- Links a trailing front wheel of a robotic mower to its swivel. Datum: swivel axis at ground level, mm.
- Swivel: a plain bush of 8.16 bore from z 113.5 to 126, and above it a cap pressed on from z 134.5 to 145.
- The stem may drop 6 mm when the mower is lifted; something on it must then stop against the bush's top.
- Wheel: 90 diameter, 48 wide, centre 20 behind the axis at z 45, directly in line with it. Two bearings of 8 bore, outer faces 17 either side of the centre.
- The wheel comes finished, with its bearings in, and must go on in one piece.
- Load: 100 N upward at the wheel.
- Wet grass and fertiliser.
- 40,000 a year.

One bent rod can be swivel pin, arm and axle at once, with no weld to rust. I use 7.94 mm bright 304 rod, which slides into the 8 mm bearings as it comes.

From the swivel it turns sideways at z 100, runs down 36 mm beside the axis, and turns back as the axle. That leaves 8 mm between leg and wheel. Three bends of 12 mm radius do it, and the rod is still straight where the bush begins.

The load's line passes at most 39 mm from the rod, at the upper outer bend. 100 N × 39 mm on a section modulus of 49 mm³ gives 80 MPa, well below the yield of 304.

Two cross holes take 2 mm spring pins. One pin stands 6 mm above the bush and ends the drop. The other backs the wheel's inner bearing through a collar. The axle runs 4 mm past the far bearing, for a push-on retainer.

The part in OpenSCAD (millimetres):

```openscad
// Caster stem.

$fn = 96;
eps = 0.01;

TRAIL = 20;
CASTER_D = 90;
CASTER_DROP = 6;
WELL_Z = 116;
STEM_D = 7.938;
STEM_R = 12;
STEM_ARM = 36;
STEM_Z = 100;
STEM_TOP = 145;
AXLE_END = -21;
CASTER_BEARING = [8, 22, 7, 12.5];
CASTER_SEAT = 10;
COLLAR = [8, 14, 1.2];
BUSH = [14, 10, 2.5];
SPRING_PIN = [2, 12];

STEM_PIN_Z = WELL_Z + BUSH[1] + CASTER_DROP + SPRING_PIN[0] / 2;
AXLE_PIN_X = CASTER_SEAT + CASTER_BEARING[2] + COLLAR[2] + SPRING_PIN[0] / 2;

// The leg from the arm down to the axle
LEG_DROP = STEM_Z - CASTER_D / 2;
LEG_LENGTH = norm([TRAIL, LEG_DROP]);
LEG_ANGLE = -atan2(LEG_DROP, TRAIL);

// A straight length of the stem along z.
module rod(z0, z1) {
    translate([0, 0, z0])
        cylinder(d = STEM_D, h = z1 - z0);
}

// A square bend with its corner at the origin and its legs along +x and +y.
module bend() {
    translate([STEM_R, STEM_R, 0])
        rotate([0, 0, 180])
            rotate_extrude(angle = 90)
                translate([STEM_R, 0])
                    circle(d = STEM_D);
}

// A hole for a spring pin, along z.
module pin_hole() {
    cylinder(d = SPRING_PIN[0], h = 2 * STEM_D, center = true);
}

module stem() {
    difference() {
        union() {
            // upright
            rod(STEM_Z + STEM_R - eps, STEM_TOP);
            translate([0, 0, STEM_Z]) {
                rotate([90, 0, 0])
                    bend();
                // arm
                rotate([0, 90, 0])
                    rod(STEM_R - eps, STEM_ARM - STEM_R + eps);
            }
            // leg
            translate([STEM_ARM, 0, STEM_Z])
                rotate([LEG_ANGLE, 0, 0]) {
                    rotate([0, 0, 90])
                        bend();
                    rotate([-90, 0, 0])
                        rod(STEM_R - eps, LEG_LENGTH - STEM_R + eps);
                }
            // axle
            translate([STEM_ARM, TRAIL, CASTER_D / 2])
                rotate([LEG_ANGLE + 180, 0, 0])
                    rotate([0, 0, 90])
                        bend();
            translate([0, TRAIL, CASTER_D / 2])
                rotate([0, 90, 0])
                    rod(AXLE_END, STEM_ARM - STEM_R + eps);
        }
        // the end of the drop, and the wheel's stop
        translate([0, 0, STEM_PIN_Z])
            rotate([0, 90, 0])
                pin_hole();
        translate([AXLE_PIN_X, TRAIL, CASTER_D / 2])
            rotate([90, 0, 0])
                pin_hole();
    }
}

stem();
```
